- One of two side beams of a small wheeled lift for fallen people. It joins two legs, two wheels and two gearmotors. Indoor use; 2 a year.
- Datum: y from mid-length, u inward from the outer face.
- On top, at y ±115: leg brackets with a 5.5 mm screw at u 18 and a 5 mm one at u 56. Their sockets have 5.5 mm screws at u 17 and 65, y ±83 and ±147, and feet reaching to u 78 and y ±159.
- On top, across the middle: a 15 mm crosspiece with 6 mm screws at u 19.5 and 69.5, y 0 and ±42.
- Below: motor clamps with 4 mm screws at u 29.5 and 54.5, y ±88 and ±142.
- On the outer face: wheel hangers with 6 mm screws at y ±70 and ±158, 18 mm below the top.
- Worst load, at one corner: 1000 N up, 29 mm outside the outer face, and 1000 N down at u 18.
- Storage allows 450 mm of length.

The two forces at a corner are 29 + 18 = 47 mm apart, so the beam is mainly twisted, by 47 N m. A planed 2x4 laid flat, 89 × 38 mm, sees 47,000/(0.25 × 89 × 38²) ≈ 1.5 MPa of shear, which spruce bears.

The width also suits the sockets, whose feet reach 78 mm in. The 38 mm depth takes 32 mm pilots from above and still leaves 6 mm of wood below them.

I cut it to 352 mm. The last hanger screw is then 18 mm from the end, and the storage limit is kept.

Screws enter from three sides, so every one gets a pilot hole, drilled in a jig: 2.6 mm for the clamps and 3.3 to 4 mm for the rest. The 42 mm deep side holes pass at least 11 mm from the vertical ones, centre to centre. For two pieces, sawing and drilling stock timber is the cheapest route. The long edges are eased to 4 mm.

The model, in CadQuery:

```python
"""Rail. 2x4 with eased edges; +x is outboard from mid-width, so the brief's u is 44.5 - x; z = 0 is the underside."""

import cadquery as cq

WHEEL_D = 98
WHEELBASE = 230
TREAD_H = 0.8
AXLE_Z = WHEEL_D / 2 + TREAD_H
GM_D = 28
CLAMP_X = 202
CLAMP_HOLES = (25, 54)
RAIL_W, RAIL_T, RAIL_L, RAIL_R = 89, 38, 352, 4
RAIL_GAP = 310
RAIL_X = (RAIL_GAP + RAIL_W) / 2
RAIL_Z = AXLE_Z + GM_D / 2
CROSS_HOLES = [(x, y) for x in (-25, 25) for y in (-42, 0, 42)]  # on each rail; these screws keep the frame from folding sideways
PILOT = {2.9: 2, 3.5: 2.4, 4: 2.6, 4.2: 2.8, 5: 3.3, 5.5: 3.8, 6: 4}  # drill for each screw diameter
BRACKET_HOLES = 38
SOCKET_SCREWS = [(x, y) for x in (-47, 1) for y in (-32, 32)]
ACT_X = 226
HANGER_SCREWS = [(y, 34) for y in (-45, 43)]
CORNERS = [(-1, -1), (1, -1), (-1, 1), (1, 1)]  # front left, front right, rear left, rear right


def grid(size, x=0, y=0):
    """The four corners of a hole pattern about (x, y)."""
    return [(x + i * size[0] / 2, y + j * size[1] / 2) for i, j in CORNERS]


AXLES_Y = (-WHEELBASE / 2, WHEELBASE / 2)
RAIL_PILOTS_BELOW = [([p for y in AXLES_Y for p in grid(CLAMP_HOLES, CLAMP_X - RAIL_X, y)], PILOT[4], 23)]
RAIL_PILOTS_ABOVE = [
    (CROSS_HOLES, PILOT[6], 32),
    ([(ACT_X + a - RAIL_X, y + b) for y in AXLES_Y for a, b in [(0, 0), *SOCKET_SCREWS]], PILOT[5.5], 32),
    ([(ACT_X - BRACKET_HOLES - RAIL_X, y) for y in AXLES_Y], PILOT[5], 32),
]
RAIL_PILOTS_BESIDE = [([(end * (WHEELBASE / 2 + y), AXLE_Z + z - RAIL_Z) for end in (-1, 1) for y, z in HANGER_SCREWS], PILOT[6], 42)]

rail = (
    cq.Workplane("XY")
    .box(RAIL_W, RAIL_L, RAIL_T, centered=(True, True, False))
    .edges("|Y")
    .fillet(RAIL_R)
)
for places, d, depth in RAIL_PILOTS_BELOW:
    rail = rail.cut(cq.Workplane("XY").pushPoints(places).circle(d / 2).extrude(depth))
for places, d, depth in RAIL_PILOTS_ABOVE:
    rail = rail.cut(cq.Workplane("XY", origin=(0, 0, RAIL_T)).pushPoints(places).circle(d / 2).extrude(-depth))
for places, d, depth in RAIL_PILOTS_BESIDE:
    rail = rail.cut(cq.Workplane("YZ", origin=(RAIL_W / 2, 0, 0)).pushPoints(places).circle(d / 2).extrude(-depth))

result = rail
```
